In this gripper an air piston moves two jaws apart and together through one sliding wedge, which is the part wanted here. Datum: piston axis in the finger-face plane, Z towards the piston, jaws closed.

- Travel: 25 mm towards -Z; each jaw must move 25 mm outward.
- Jaws: mirrored T-slots at 45°, 26.5 wide and 6.2 high with 1 mm corner radii, behind a 16.5 neck. The outer wall passes x 27.64 at z 27.6. The lip is 11.4 thick.
- Housing: pocket 88 x 32 with its floor at z 41.6, the closed stop. Rod hole 25 mm, up to z 52.6, with a 2.62 X-ring.
- Piston: rests at z 77.6; pilot 14.96 x 3, M10 x 25 countersunk screw, O-ring 11 x 2.
- Cover sheet: top at z 2.3, not to be touched when open.
- Force at 8 bar: 5,930 N pushing, 5,540 N pulling.
- 1,000 a year, for millions of greased cycles.

Head and rod are one piece of 16MnCr5, so no joint lies between rod and hooks. It is milled soft, case-hardened, and ground on the rod, its socket and the hooks' working faces.

The head is 79 x 26 mm and 14 high. Four oblique grooves leave two hooks, a 14 mm web and a centre rib. The hooks are 6 mm thick, which gives 0.1 mm of play a face in the jaws' slots. Their roots have 1 mm radii, the toes end in a 1 mm land, and a 0.5 mm chamfer round the sides leads them in. Along the working faces the chamfer is 1 mm, which clears the slots' 1 mm corner radii even with the 0.25 mm of side play taken up. With 0.5 mm there, the hooks' flats would reach 12.5 mm from the middle, the slots' only 12.25, and a loaded hook would ride on its chamfers' edges, 0.03 mm off the face that should carry it.

The flat base meets the pocket's floor as the closed stop. Fully open, the head stays 0.3 mm off the sheet.

The rod is 24.94 mm, with a 30° lead-in for its seal. A 15 mm socket, 4.5 deep, centres the piston and leaves 1.5 mm for the 2 mm O-ring, which is squeezed by a quarter.

The model, in CadQuery:

```python
"""Wedge hook."""

import math
import cadquery as cq

PITCH = {3: 0.5, 5: 0.8, 6: 1, 10: 1.5, 12: 1.75}
TAP_DRILL = {3: 2.5, 5: 4.2, 6: 5, 10: 8.5, 12: 10.2}
LEAD_IN, EDGE = 0.5, 0.3
CARBIDE_POINT = 140
HEIGHT = 91
STROKE = 25
ROD_HOLE_D = 25
ROD_PLAY = 0.06
ROD_GUIDE_L = 11
ROD_LEAD, ROD_LEAD_ANGLE = 0.8, 30
ROD_LEAD_L = ROD_LEAD / math.tan(math.radians(ROD_LEAD_ANGLE))
JAW_STEP_Z = 2.6
WEDGE_ANGLE, WEDGE_H, WEDGE_W, WEB_W = 45, 14, 26, 14
WEDGE_TOP_X, WEDGE_TIP_X, HOOK_T, HOOK_GAP = 27.5, 39.5, 6, 12
HOOK_ROOT_R = 1
HOOK_CHAMFER = 1  # along the working faces, to clear the T-slots' 1 mm corner radii
ROD_ROOT_R = 1
TOE_LAND = 1
WEDGE_POCKET_L = 88
ROD_THREAD = 16.5
PILOT_D = 15
PILOT_L = 3
SOCKET_R = 0.5
ROD_RING_ROOM = 1.5
WEDGE_SLOPE = math.tan(math.radians(WEDGE_ANGLE))
WEDGE_TOP_Z = JAW_STEP_Z + STROKE
WEDGE_BASE_Z = WEDGE_TOP_Z + WEDGE_H  # closed, the wedge stops here on the floor of its pocket
ROD_D = ROD_HOLE_D - ROD_PLAY
BOSS_Z = WEDGE_BASE_Z + ROD_GUIDE_L
ROD_END_Z = BOSS_Z + STROKE
ROD_SOCKET_Z = ROD_END_Z - PILOT_L - ROD_RING_ROOM


def slope_x(z, inward=0.0):
    """X of the hook's outer face at height z, or of a parallel face that lies so far further in."""
    return WEDGE_TOP_X + (z - WEDGE_TOP_Z) * WEDGE_SLOPE - inward / math.cos(math.radians(WEDGE_ANGLE))


def tap_drill_depth(size, thread):
    """A blind hole is drilled two pitches deeper than its thread."""
    return thread + 2 * PITCH[size]


def tapped_hole(z, size, thread):
    """A tapped hole down the Z axis from height z, with a drill's point."""
    drill, depth = TAP_DRILL[size] / 2, tap_drill_depth(size, thread)
    point = drill / math.tan(math.radians(CARBIDE_POINT / 2))
    return (
        cq.Workplane("XZ", origin=(0, 0, z))
        .polyline([(0, 0), (size / 2, 0), (size / 2, -thread), (drill, -thread), (drill, -depth), (0, -depth - point)])
        .close()
        .revolve(360, (0, 0, 0), (0, 1, 0))
    )


def hook_back():
    """The hook's inner face, from its blunt toe to the wedge's base, as (x, z)."""
    toe = slope_x(WEDGE_TOP_Z + TOE_LAND, HOOK_T)
    return [(toe, WEDGE_TOP_Z), (toe, WEDGE_TOP_Z + TOE_LAND), (slope_x(WEDGE_BASE_Z, HOOK_T), WEDGE_BASE_Z)]


def hook_front():
    """The hook's outer face and its tip, as (x, z)."""
    return [(WEDGE_TOP_X, WEDGE_TOP_Z), (WEDGE_TIP_X, WEDGE_TOP_Z + (WEDGE_TIP_X - WEDGE_TOP_X) / WEDGE_SLOPE), (WEDGE_TIP_X, WEDGE_BASE_Z)]


# Roof-shaped head; four oblique grooves leave two hooks, their web and the centre rib
half = hook_front()
head = cq.Workplane("XZ").polyline(half + [(-x, z) for x, z in reversed(half)]).close().extrude(WEDGE_W / 2, both=True)
grooves = (
    cq.Workplane("XZ")
    .workplane(offset=WEB_W / 2)
    .polyline(hook_back() + [(slope_x(z, HOOK_T + HOOK_GAP), z) for z in (WEDGE_BASE_Z, WEDGE_TOP_Z)])
    .close()
    .extrude(WEDGE_W)
    .mirror("XZ", union=True)
    .mirror("YZ", union=True)
)
part = head.cut(grooves)
part = (
    part.edges()
    .filter(lambda e: abs(abs(e.Center().y) - WEB_W / 2) < 0.01 and WEDGE_TOP_Z + EDGE < e.Center().z < WEDGE_BASE_Z - EDGE)
    .fillet(HOOK_ROOT_R)
)

# Lead-in all round each side of a hook
part = part.faces("<Y or >Y").filter(lambda f: abs(f.Center().x) > ROD_D / 2).edges().chamfer(LEAD_IN)

# Wider chamfers along each hook's outer and inner working face, cut right through past the short toe; sketched as (y, inward from the outer face)
flank, cut = WEDGE_W / 2, HOOK_CHAMFER
chamfers = (
    cq.Workplane(cq.Plane(origin=(slope_x(0), 0, 0), xDir=(0, 1, 0), normal=(WEDGE_SLOPE, 0, 1)))
    .polyline([(flank - 2 * cut, -cut), (flank + cut, -cut), (flank + cut, 2 * cut)])
    .close()
    .polyline([(flank - 2 * cut, HOOK_T + cut), (flank + cut, HOOK_T - 2 * cut), (flank + cut, HOOK_T + cut)])
    .close()
    .extrude(WEDGE_POCKET_L)
    .mirror("XZ", union=True)
    .mirror("YZ", union=True)
)
part = part.cut(chamfers)

# Rod, with a root radius that runs out on the head's sides, and a lead-in for its seal
rod = ROD_D / 2
shaft = (
    cq.Workplane("XZ")
    .moveTo(0, WEDGE_BASE_Z)
    .lineTo(0, ROD_END_Z)
    .lineTo(rod - ROD_LEAD, ROD_END_Z)
    .lineTo(rod, ROD_END_Z - ROD_LEAD_L)
    .lineTo(rod, WEDGE_BASE_Z + ROD_ROOT_R)
    .tangentArcPoint((rod + ROD_ROOT_R, WEDGE_BASE_Z), relative=False)
    .close()
    .revolve(360, (0, 0, 0), (0, 1, 0))
)
part = part.union(shaft).intersect(cq.Workplane().box(2 * WEDGE_POCKET_L, WEDGE_W, HEIGHT, centered=(True, True, False)))

# Socket for the piston's pilot and O-ring, and the piston screw's thread
part = part.faces(">Z").workplane(origin=(0, 0, 0)).hole(PILOT_D, ROD_END_Z - ROD_SOCKET_Z)
part = part.faces(">Z").edges(cq.selectors.RadiusNthSelector(0)).chamfer(LEAD_IN)
part = part.edges("%CIRCLE").filter(lambda e: abs(e.Center().z - ROD_SOCKET_Z) < 0.01).fillet(SOCKET_R)
part = part.cut(tapped_hole(ROD_SOCKET_Z, 10, ROD_THREAD))

result = part
```
